Six hundred a year, two in each small robot arm. Stacked, the pair holds the outer ring of the bearing on which the arm's turret turns.

- Bearing outer ring: 52 mm diameter, 7 mm wide. It must be centred without rattle and pushed in by hand.
- The pair lies between two rings with 48 mm bores, which catch the bearing's outer ring from both sides. Four M3 bolts at 30 mm radius, 90° apart, clamp the whole stack; they must not bend anything over a gap.
- The bearing passes on a tilting moment of 2.4 N m.
- Sheet plastic varies in thickness by several per cent as delivered.
- Our cutter makes no hole narrower than 0.7 of the sheet's thickness.

Two things need accuracy here, the seat and the height, and cut sheet offers neither. So the ring is laser-cut from thicker acrylic with its bore left small, then faced to 3.5 mm and bored on the mill. Two rings make 7 mm, the bearing's width, and the bolts clamp solid plastic.

The seat is 52.02 mm, a push fit on the 52 mm bearing. A 0.3 mm chamfer on one edge of the seat leads the bearing in.

The outside is 70 mm. That leaves 3.2 mm of plastic outside the bolt holes, and 2.2 mm between them and the seat. The holes are 3.6 mm, enough for the cutter and loose enough on an M3 bolt for the stack to be centred before it is drawn up.

The part in FreeCAD (millimetres):

```python
"""Housing ring. Seat for the outer ring of the 6808. The stack's bolts bed on two of these."""

import math

import FreeCAD as App
import Part
from FreeCAD import Vector

M3_HOLE = 3.6
BEARING_W = 7
BEARING_SEAT = 52.02
LEAD_IN = 0.3
HOUSING_T = BEARING_W / 2
RING_OD = 70
RING_BOLT_R = 30


def stack_ring(bore, thickness):
    ring = Part.makeCylinder(RING_OD / 2, thickness)
    holes = [Part.makeCylinder(bore / 2, thickness + 2, Vector(0, 0, -1))]
    for i in range(4):
        a = math.radians(45 + 90 * i)
        pos = Vector(RING_BOLT_R * math.cos(a), RING_BOLT_R * math.sin(a), -1)
        holes.append(Part.makeCylinder(M3_HOLE / 2, thickness + 2, pos))
    return ring.cut(holes)


ring = stack_ring(BEARING_SEAT, HOUSING_T)
seat_edges = [
    e for e in ring.Edges
    if isinstance(e.Curve, Part.Circle)
    and abs(e.Curve.Radius - BEARING_SEAT / 2) < 1e-4
    and abs(e.Curve.Center.z - HOUSING_T) < 1e-4
]
ring = ring.makeChamfer(LEAD_IN, seat_edges)

result = ring
Part.show(result)
```
